A liquid autosampler's needle arm slides across the machine on two shafts. This upright holds their left ends. Datum: its inner face; positions are (behind the head's front, above the arm's middle line), in mm.

- Shafts, 12 mm, M5 in their ends, entering 3: (23, -44), (23, 91). Each pushes or pulls up to 55 N.
- Drive screw's 626 bearing, 19 x 6, free to float 1 endwise: (23, 31).
- Post against the inner face: M5 threads at 40 and 90 behind, -73 and -88; 4 mm dowels at 53 and 77, -80.5.
- Arm motor overruns the inner face by 3.2, from 47 to 103 behind, -35 to 32.
- End cap's 6 mm pins, 7 long, each with a 5.5 mm screw head 3 high on its inner end, locked from rear or below through holes 5 out: (106, -85), (106, 112), (22, -95).
- M3 screws: cover, front, 6 out, ±20; rear panel, 115 behind, 5 out, -73 and 100; shield, (91, 62), (91, 110).
- M5 sensor target: (33, 52).
- Cover inside: 1.5 behind the front, -105.5 to 127.5, corner radii 18.5 above, 12.5 below.
- 150 a year.

The shafts and screw must stay parallel, so their seats belong in one piece, bored in one setting. I mill it from 6061-T6 plate and anodise it.

Ten millimetres of thickness is shared out at each shaft: a 3 mm seat inside, a 3 mm counterbore outside for the screw head, and 4 mm between them to clamp on. The bearing's seat is 7 deep for a 6 mm bearing, which gives the 1 mm float; a 15 mm hole goes on through.

The motor would strike a flat plate, so a pocket 5 deep gives it 1.8 mm of air. The dowels set the plate's angle on the post and the four M5 screws only clamp.

The outline follows the cover 0.3 mm inside it at top and bottom. Cover and panel screw into the plate's edges. Cross holes from the rear and below take set screws that lock the end cap's pins, so no screw shows on the end cap.

The model, in build123d:

```python
"""Left side plate.

The inner face lies on y = 0, the head's front on x = 0 and the arm's middle line on z = 0.
x runs forward, so places behind the front are negative. The plate is drawn outward along +y and mirrored to the left at the end.
"""

import math
from build123d import *

UP, DOWN, FRONT, REAR, RIGHT, LEFT = (0, 0, 1), (0, 0, -1), (1, 0, 0), (-1, 0, 0), (0, 1, 0), (0, -1, 0)
HANGING = (Align.CENTER, Align.CENTER, Align.MAX)


def grid(xs, ys, zs):
    """Every point with one of the given x, y and z."""
    listed = lambda v: v if isinstance(v, (list, tuple)) else [v]
    return [(x, y, z) for x in listed(xs) for y in listed(ys) for z in listed(zs)]


def pair(half, middle=0):
    return middle - half, middle + half


PITCH = {2.5: 0.45, 3: 0.5, 4: 0.7, 5: 0.8, 6: 1}
CLEARANCE = {2.5: 2.9, 3: 3.4, 4: 4.5, 5: 5.5, 6: 6.6}
COUNTERBORE = {2.5: 5, 3: 6, 4: 8, 5: 10, 6: 11}
LEAD_IN, DOWEL_FIT = 0.4, 0.02  # a dowel is that much tight in one piece and free in the other
BEARINGS = {"626": (6, 10.2, 19, 6), "685": (5, 6.9, 11, 5), "684": (4, 5.6, 9, 4)}  # bore, inner ring, outside, width
BEARING_NIP = 0.04
MOTOR_42 = dict(side=42.3, length=40, pitch=31, thread=4.5, shaft=24)  # NEMA 17
RAIL_Y = 142
RAIL_W = 22
POST_X = -65
POST_T = 12
POST_LEDGE = 2  # each post stands on its rail with this shoulder
POST_Y = RAIL_Y + RAIL_W / 2 - POST_LEDGE
HEAD_DEPTH, HEAD_BOTTOM, HEAD_TOP, HEAD_R_TOP, HEAD_R_BOTTOM = 117, -107, 129, 20, 14
COVER_T = 1.5
PANEL_T = 2
SIDE_T = 10
SIDE_Y = POST_Y + POST_T
PANEL_X = PANEL_T - HEAD_DEPTH  # the rear panel's inner face
COVER_SCREW_Y = 169
COVER_SCREW_Z = pair(20)
SIDE_BOLT_X = 25
SIDE_BOLT_Z = (-88, -73)
M5_SINK = 5.5
SIDE_DOWEL_X, SIDE_DOWEL_Z, SIDE_DOWEL = 12, sum(SIDE_BOLT_Z) / 2, (4, 16)
CAP_REAR_PINS, CAP_LOW_PIN = grid(-106, 0, (-85, 112)), (-22, 0, -95)  # an end cap's three pins are locked by set screws from the rear and from below
CAP_PIN_D = 6
CAP_LOCK = (4, 5)
PANEL_SCREW_Y, PANEL_SCREW_Z = SIDE_Y + SIDE_T / 2, (-73, 100)
MOTOR_RELIEF_X, MOTOR_RELIEF_Z, MOTOR_RELIEF_DEPTH = (-107, -44), (-40, 38), 5
X_AXIS, X_SCREW_Z, SHAFT_Z, SHAFT_D = -23, 31, (-44, 91), 12
SHAFT_SEAT, SHAFT_SCREW_SINK, X_FLOAT, SHOULDER_D, DRIVER_HOLE = 3, 3, 1, 15, 6
X_CAP_SIZE, X_CAP_T, X_CAP_BOLTS = (46, 30), 3, 17
X_LIP = SIDE_T - X_CAP_T - BEARINGS["626"][3] + BEARING_NIP
X_CENTRES = 96
X_BELT_ANGLE = 55
X_BELT_WAY = (-math.cos(math.radians(X_BELT_ANGLE)), 0, -math.sin(math.radians(X_BELT_ANGLE)))
X_MOTOR = (X_AXIS + X_CENTRES * X_BELT_WAY[0], 138, X_SCREW_Z + X_CENTRES * X_BELT_WAY[2])
SHIELD_SCREWS = grid(-91, SIDE_Y, (62, 110))
SHIELD_SINK = 3.5
X_SENSOR = (-11, 52)
X_TARGET_X = -33
X_TARGET = (5, 16)


def at(point, way=UP, across=None):
    """A place with its z along way, and its x along across."""
    return Plane(origin=point, z_dir=way, x_dir=across).location


def step(point, way, distance):
    return tuple(p + w * distance for p, w in zip(point, way))


def block(xs, ys, zs, r=0, along=Axis.Z, mode=Mode.ADD):
    spans = [sorted(span) for span in (xs, ys, zs)]
    solid = Solid.make_box(*(b - a for a, b in spans), Plane(origin=[a for a, _ in spans]))
    add(solid.fillet(r, solid.edges().filter_by(along)) if r else solid, mode=mode)


def pocket(xs, ys, zs, r=0, along=Axis.Z):
    block(xs, ys, zs, r, along, Mode.SUBTRACT)


def holes(points, way, d, depth):
    """Holes into a face that looks along way."""
    with Locations(*[at(p, way) for p in points]):
        Cylinder(d / 2, depth, align=HANGING, mode=Mode.SUBTRACT)


def countersink(points, way, hole, d):
    with Locations(*[at(p, way) for p in points]):
        Cone(hole / 2, d / 2, (d - hole) / 2, align=HANGING, mode=Mode.SUBTRACT)


def tapped(points, way, size, depth, pitch=None, run_out=3):
    """Blind threads, with the tap drill some pitches deeper."""
    pitch = pitch or PITCH[size]
    holes(points, way, size, depth)
    holes(points, way, size - pitch, depth + run_out * pitch)


def counterbored(points, way, size, sink, depth):
    holes(points, way, CLEARANCE[size], depth)
    holes(points, way, COUNTERBORE[size], sink)


def seat(points, way, d, depth):
    """H7 bores with a lead-in."""
    holes(points, way, d, depth)
    countersink(points, way, d, d + 2 * LEAD_IN)


def slots(points, way, across, length, width, depth):
    with BuildSketch(*[Plane(origin=p, z_dir=way, x_dir=across) for p in points]) as outline:
        SlotOverall(length, width)
    extrude(outline.sketch, amount=-depth, dir=way, mode=Mode.SUBTRACT)


def head_outline(inset, front, rear):
    """The head's section in x and z, drawn in by inset at the top and bottom."""
    with BuildSketch(Plane.XZ) as outline:
        with Locations((rear, HEAD_BOTTOM + inset)):
            Rectangle(front - rear, HEAD_TOP - HEAD_BOTTOM - 2 * inset, align=Align.MIN)
        fillet(outline.vertices().group_by(Axis.X)[-1].sort_by(Axis.Y)[-1], HEAD_R_TOP + front)
        fillet(outline.vertices().group_by(Axis.X)[-1].sort_by(Axis.Y)[0], HEAD_R_BOTTOM + front)
        fillet(outline.vertices().group_by(Axis.X)[0], 3)
    return outline.sketch


CAP_PINS, CAP_LOCKS = [*CAP_REAR_PINS, CAP_LOW_PIN], [*[(pin, REAR) for pin in CAP_REAR_PINS], (CAP_LOW_PIN, DOWN)]
SHAFT_SCREW_Z = {-1: SHAFT_Z, 1: SHAFT_Z[1:]}  # the lower shaft is free to slide in the right plate
side = -1

_, _, outside, width = BEARINGS["626"]
with BuildPart() as plate:
    extrude(head_outline(COVER_T + 0.3, -COVER_T, PANEL_X), amount=SIDE_T, dir=RIGHT)
    seat(grid(X_AXIS, 0, SHAFT_Z), LEFT, SHAFT_D, SHAFT_SEAT)
    counterbored(grid(X_AXIS, SIDE_T, SHAFT_SCREW_Z[side]), RIGHT, 5, SHAFT_SCREW_SINK, SIDE_T)
    counterbored(grid(pair(SIDE_BOLT_X, POST_X), SIDE_T, SIDE_BOLT_Z), RIGHT, 5, M5_SINK, SIDE_T)
    seat(grid(pair(SIDE_DOWEL_X, POST_X), 0, SIDE_DOWEL_Z), LEFT, SIDE_DOWEL[0] + DOWEL_FIT, SIDE_T)
    seat([step(pin, RIGHT, SIDE_T) for pin in CAP_PINS], RIGHT, CAP_PIN_D + 0.1, SIDE_T)
    for pin, way in CAP_LOCKS:
        holes([step(pin, RIGHT, PANEL_SCREW_Y - SIDE_Y)], step((0, 0, 0), way, -1), CAP_LOCK[0], 2 * CAP_PIN_D)
    counterbored([(x, SIDE_T, z) for x, _, z in SHIELD_SCREWS], RIGHT, 3, SHIELD_SINK, SIDE_T)
    holes([(X_AXIS, 0, X_SCREW_Z)], LEFT, SHOULDER_D, SIDE_T)
    tapped(grid(-COVER_T, COVER_SCREW_Y - SIDE_Y, COVER_SCREW_Z), FRONT, 3, 5.5)
    tapped(grid(PANEL_X, PANEL_SCREW_Y - SIDE_Y, PANEL_SCREW_Z), REAR, 3, 8)
    if side > 0:
        holes([(X_AXIS, 0, SHAFT_Z[0])], LEFT, SHAFT_D, SIDE_T)
        slots([(X_AXIS, SIDE_T, X_SCREW_Z)], RIGHT, UP, *(size + 0.4 for size in X_CAP_SIZE), X_CAP_T)
        seat([(X_AXIS, SIDE_T - X_CAP_T, X_SCREW_Z)], RIGHT, outside, SIDE_T - X_CAP_T - X_LIP)
        holes(grid(X_AXIS, 0, pair(X_CAP_BOLTS, X_SCREW_Z)), LEFT, 3, SIDE_T)
        holes(grid(pair(MOTOR_42["pitch"] / 2, X_MOTOR[0]), 0, pair(MOTOR_42["pitch"] / 2, X_MOTOR[2])), LEFT, DRIVER_HOLE, SIDE_T)  # for tensioning the belt
    else:
        pocket(MOTOR_RELIEF_X, (0, MOTOR_RELIEF_DEPTH), MOTOR_RELIEF_Z, 8, Axis.Y)
        seat([(X_AXIS, 0, X_SCREW_Z)], LEFT, outside, width + X_FLOAT)
        holes([(X_TARGET_X, 0, X_SENSOR[1])], LEFT, X_TARGET[0], SIDE_T)
        mirror(about=Plane.XZ, mode=Mode.REPLACE)

result = plate.part
```
